Under the bag shelf of a luggage robot, just inside its doorway, is a low space that travellers can reach into. To its right turns a drive wheel; behind and to its left are suspension and leads. Design what closes those three sides.

Datum: the robot's middle on the floor; x to the right, y away from the doorway, z up (mm).
- Fixing: a rail's front face at y -63, with M4 threads at x -260 and -50, z 142. The rail's top is at z 152.
- Floor: a deck at z 90, with a mat on it from x -294 to -18 and back to y -66.
- Left: a frame upright's face at x -298. Right: the tyre begins at x -5.
- Front: nothing beyond y -145, where the door runs.
- Load: only a stray hand or the corner of a bag.
- It is in view, and gets wiped down. 150 a year.

One strip of 1.5 mm aluminium, bent twice, closes all three sides without a joint. It makes a U that opens toward the doorway, 282 mm wide and 80 mm deep. Its back lies flat on the rail and carries both screws, in 5 mm holes that forgive a welded frame.

The right wall stands at x -15, 10 mm from the tyre and outside the mat. The left wall stops 1 mm short of the upright, so the panel slides in from the front. In height it runs from 90.5 to 151 mm: the half millimetre below lets it hang from its screws instead of standing on the deck, and its top stays under the rail's.

The side walls end at y -143, 2 mm behind the door's limit. Laser and brake need no tooling of their own here, and powder coating gives a surface that can be wiped.

CAD program (FreeCAD, mm):

```python
"""Kick panel."""

import FreeCAD as App
import Part
from FreeCAD import Vector

TUBE = 20
HOOP_X = (-308, 188, 308)
FRAME_Y = 145
DECK_Z = 90
RAIL_TOP = 152
RAIL_FROM = HOOP_X[0] + TUBE / 2
WIDE = {4: 5, 5: 6, 6: 7}  # holes that take up the scatter of welding and forming
WHEEL_W = 45
WHEEL_Y = 120
AXLE_SHOULDER = 70.5
BRAKE_PLATE_T = 3
CARRIER_W = 32
GUIDE_Y = WHEEL_Y + WHEEL_W / 2 - AXLE_SHOULDER - BRAKE_PLATE_T - CARRIER_W / 2
BAY_Y = FRAME_Y - 2
KICK_T, KICK_TOP, KICK_RIGHT, KICK_SCREWS = 1.5, 151, -15, (-260, -50)

KICK_Y, KICK_LEFT = -GUIDE_Y - TUBE / 2, RAIL_FROM + 1


def block(inset, r):
    """Block between the panel's flanges, inset from its outside, with the two bends rounded to r."""
    z0 = DECK_Z + 0.5
    box = Part.makeBox(
        KICK_RIGHT - KICK_LEFT - 2 * inset,
        KICK_Y + BAY_Y - inset,
        KICK_TOP - z0,
        Vector(KICK_LEFT + inset, -BAY_Y, z0),
    )
    bends = [e for e in box.Edges if e.BoundBox.ZLength > 1 and e.CenterOfMass.y > -BAY_Y + 1]
    return box.makeFillet(r, bends)


panel = block(0, 2 * KICK_T).cut(block(KICK_T, KICK_T))

for x in KICK_SCREWS:
    hole = Part.makeCylinder(
        WIDE[4] / 2, KICK_T + 2, Vector(x, KICK_Y + 1, RAIL_TOP - TUBE / 2), Vector(0, -1, 0)
    )
    panel = panel.cut(hole)

result = panel
Part.show(result)
```
